This part holds the control board and fuses above the battery in a delivery robot's sealed box, and a mechanic must be able to lift it out through an opening 206 mm wide. From the board's centre (x across, y to the rear), it stands on four M4 pillars at x ±87, y -42 and 83; the 130 x 90 board has holes at ±60, ±40 and needs 8 mm beneath it, the fuse holder (60 across, 44 along) has tapped holes at ±22, 88, and a 22 mm square sensor is stuck on at -50, 68. The battery's top lies 7 mm below the pillars' tops, motor drivers beside it have upward sockets at x ±72 to ±94, y -19 to 59, that must stay open, and a hand presses fuses in with 50 N; 100 a year.

Flat 3 mm 5052 sheet, laser-cut, does this without a bend, which the 7 mm over the battery would hardly allow anyway.

The drivers' sockets decide the outline. The middle is only 132 mm wide, which keeps it 6 mm clear of them on each side, and four arms 14 mm wide reach out to the pillars, ahead of and behind the sockets. Across the arms it measures 188 mm, so it passes the 206 mm opening. A tongue 66 mm wide carries the rear of the fuse holder.

Pressing a fuse in loads the rear arms most. An outer fuse, 20 mm off the middle and 5 mm behind the rear pillars, puts 50 x 130/125 x 107/174 = 32 N on the nearer one. With 21 mm from pillar to root, the stress is 672 / 21 = 32 MPa, far below what the sheet yields at.

The board stands on 12 mm standoffs pressed into 4.2 mm holes, so its screws face up. Their length counts from the sheet's underside, so they leave 9 mm beneath the board; 8 mm ones would leave only 5 mm, 3 mm too little. Such standoffs also want about 6 mm from the hole's centre to the sheet's edge. With a middle just as wide as the board, the rear two would have only 5 mm, so it is 2 mm wider. The fuse holder is screwed from below, where low heads still clear the battery. There is a 94 x 64 mm window under the board.

CAD program (CadQuery, mm):

```python
"""Shelf. Carries control board and fuses over the battery. Only its four arms reach out to the rails, so the sockets of drivers and converters lie open. The origin lies on its underside, 38 mm behind the board's centre."""

import cadquery as cq

SIDES = (1, -1)
CLEAR = {3: 3.4, 4: 4.5, 5: 5.5, 8: 9}  # clearance holes by thread
SHEET = 3
TRAY_HALF = 105
TRAY_IN = TRAY_HALF - SHEET
RAIL = 30
RAIL_X = TRAY_IN - RAIL / 2
FUSE_Y = 50
FUSE_HOLDER = (44, 60, 26)
SWITCHGEAR_SCREWS = [(0, -22), (0, 22)]
SHELF_SCREW_Y = (-80, 45)
SHELF_ARM = 14
BOARD = (130, 90, 1.6)
BOARD_Y = -38
BOARD_HOLES = [(s * 60, t * 40) for s in SIDES for t in SIDES]
STANDOFF_EDGE = 6  # from the centre of a pressed-in M3 standoff to the sheet's edge


def both_sides(corners):
    """An outline from its right half."""
    return corners + [(-x, y) for x, y in reversed(corners)]


SHELF_SCREWS = [(s * RAIL_X, y) for s in SIDES for y in SHELF_SCREW_Y]
FUSE_HOLES = [(v, FUSE_Y + u) for u, v in SWITCHGEAR_SCREWS]
SHELF_HOLES = [(x, y + BOARD_Y) for x, y in BOARD_HOLES]

half, end, fuses = BOARD_HOLES[0][0] + STANDOFF_EDGE, RAIL_X + SHELF_ARM / 2, FUSE_HOLDER[1] / 2 + 3
(y0, y1), (y2, y3) = ((y - SHELF_ARM / 2, y + SHELF_ARM / 2) for y in SHELF_SCREW_Y)
edge = [(end, y0), (end, y1), (half, y1), (half, y2), (end, y2), (end, y3), (fuses, y3), (fuses, FUSE_Y + FUSE_HOLDER[0] / 2)]

window = (
    cq.Workplane("XY")
    .center(0, BOARD_Y)
    .rect(BOARD[0] - 36, BOARD[1] - 26)
    .extrude(SHEET)
    .edges("|Z")
    .fillet(10)
)

shelf = (
    cq.Workplane("XY")
    .polyline(both_sides(edge))
    .close()
    .extrude(SHEET)
    .edges("|Z")
    .fillet(3)
    .cut(window)
)
shelf = (
    shelf.faces(">Z")
    .workplane(origin=(0, 0, 0))
    .pushPoints(SHELF_SCREWS + FUSE_HOLES)
    .hole(CLEAR[4])
)
shelf = (
    shelf.faces(">Z")
    .workplane(origin=(0, 0, 0))
    .pushPoints(SHELF_HOLES)
    .hole(4.2)  # for M3 standoffs 12 long, pressed in from below
)

result = shelf
```
